Inside a servo cylinder of 40 mm bore, this part turns oil at 200 bar into 25.1 kN of push and 12.8 kN of pull. Its chamber is 301 mm long between the rear face and the gland, and the stroke must be 170 mm. At the rear a 30 mm bore continues the chamber, and just below the gland it narrows to 39.5 mm; over the last 10 mm at each end the part must enter these and throttle the oil. It carries a 28 mm rod with an M24 x 1.5 stud 28 mm long. A fixed 10 mm sensor bar passes up the middle into the hollow rod and needs a ring magnet of 17.4 mm that travels with the piston. Sideways force on the rod must not jam it at full stroke. 24 are used in a year.

Chamber less stroke leaves 131 mm for the body, and I use that length. Two guide bands and the seal sit in the lower 80 mm. The slimmer 38 mm sleeve above keeps the upper band 67 mm from the gland when the rod is right out, so the rod is still held at two well-spaced places.

Both ends are plungers. A 29.84 mm spigot, 10 mm long, enters the rear bore, and the top 14 mm, at 39.34 mm, enters the front one. Each leaves a gap of 0.08 mm all round.

The rod screws in from above and seats on a shoulder, with an O-ring round its 28 mm shank. Below the thread, a 22.5 mm chamber holds the magnet in a separate carrier, and a 13.5 mm hole lets the bar through.

The thinnest wall is under the seal groove, between 29 and 22.5 mm. It carries 17.2 kN on 263 mm², or 65 MPa. C45 turned in two collet chuckings does it.

CAD program (CadQuery, mm):

```python
"""Piston. A cushion spigot below and a plunger above; its sleeve is the stop tube, which keeps the guides apart at full stroke."""

import cadquery as cq

M24F_D = 24
M24F_CORE = M24F_D - 1.5  # tap drill or bore
STROKE = 170
BORE = 40
REAR_Z1 = 200
HEAD_Z0 = 415
HEAD_L = 110
SOCKET = 30
BARREL_Z0 = REAR_Z1 - SOCKET
CORD_GROOVE_W = 2.65
CORD_GROOVE_H = 1.5
CUSHION_D, POCKET_D, CUSHION_PLAY, CUSHION_L = 30, 39.5, 0.16, 10
GLAND_SUNK = 54
GLAND_Z0 = HEAD_Z0 + HEAD_L - GLAND_SUNK
ROD_SIZE = 28
PISTON_L = GLAND_Z0 - STROKE - BARREL_Z0 + CUSHION_L
PISTON_D, PISTON_GUIDE_L, SLEEVE_D, PISTON_FLOOR, PISTON_SHOULDER, PISTON_SPIGOT = 39.6, 80, 38, 4, 124, CUSHION_D - CUSHION_PLAY
PLUNGER_D, PLUNGER_L = POCKET_D - CUSHION_PLAY, 14
PISTON_NOSE = [(PISTON_SPIGOT - 1, 0), (PISTON_SPIGOT, 1), (PISTON_SPIGOT, CUSHION_L), (PISTON_D - 1, CUSHION_L), (PISTON_D, CUSHION_L + 1)]
PISTON_TAIL = [(PISTON_D, PISTON_GUIDE_L - 2), (SLEEVE_D, PISTON_GUIDE_L), (SLEEVE_D, PISTON_L - PLUNGER_L - 2), (PLUNGER_D, PISTON_L - PLUNGER_L),
               (PLUNGER_D, PISTON_L - 1), (PLUNGER_D - 0.6, PISTON_L)]
BAR_CLEAR, PISTON_TAPPED = 13.5, 33
PISTON_MOUTH = [(ROD_SIZE + 1.5, PISTON_L), (ROD_SIZE, PISTON_L - 2), (ROD_SIZE, PISTON_SHOULDER)]
BAND_T, BAND_W = 1.55, 9.7
BAND_GROOVES = [(BORE - 2 * BAND_T, z, z + BAND_W) for z in (16, 64)]
PISTON_SEAL_GROOVE, PISTON_RING_GROOVE = (29, 43, 47.2), (ROD_SIZE + 2 * CORD_GROOVE_H, PISTON_SHOULDER + 6, PISTON_SHOULDER + 6 + CORD_GROOVE_W)  # ISO 7425-1 housing
PISTON_UNDERCUT = (ROD_SIZE + 0.6, PISTON_SHOULDER, PISTON_SHOULDER + 2.65)


def half_section(points):
    """The half section of a round piece, from (diameter, z) pairs."""
    return cq.Workplane("XZ").polyline([(d / 2, z) for d, z in points]).close()


def outer_groove(d, z0, z1):
    return cq.Workplane("XY", origin=(0, 0, z0)).circle(d / 2 + 7).circle(d / 2).extrude(z1 - z0)


def inner_groove(d, z0, z1):
    return cq.Workplane("XY", origin=(0, 0, z0)).circle(d / 2).extrude(z1 - z0)


thread_end = PISTON_SHOULDER - PISTON_TAPPED
piston = half_section(
    PISTON_NOSE + PISTON_TAIL + PISTON_MOUTH
    + [(M24F_D, PISTON_SHOULDER), (M24F_D, thread_end), (M24F_CORE, thread_end), (M24F_CORE, PISTON_FLOOR), (BAR_CLEAR, PISTON_FLOOR), (BAR_CLEAR, 0)]
).revolve(360, (0, 0, 0), (0, 1, 0))
for groove in (*BAND_GROOVES, PISTON_SEAL_GROOVE):
    piston = piston.cut(outer_groove(*groove))
for groove in (PISTON_RING_GROOVE, PISTON_UNDERCUT):
    piston = piston.cut(inner_groove(*groove))

result = piston
```
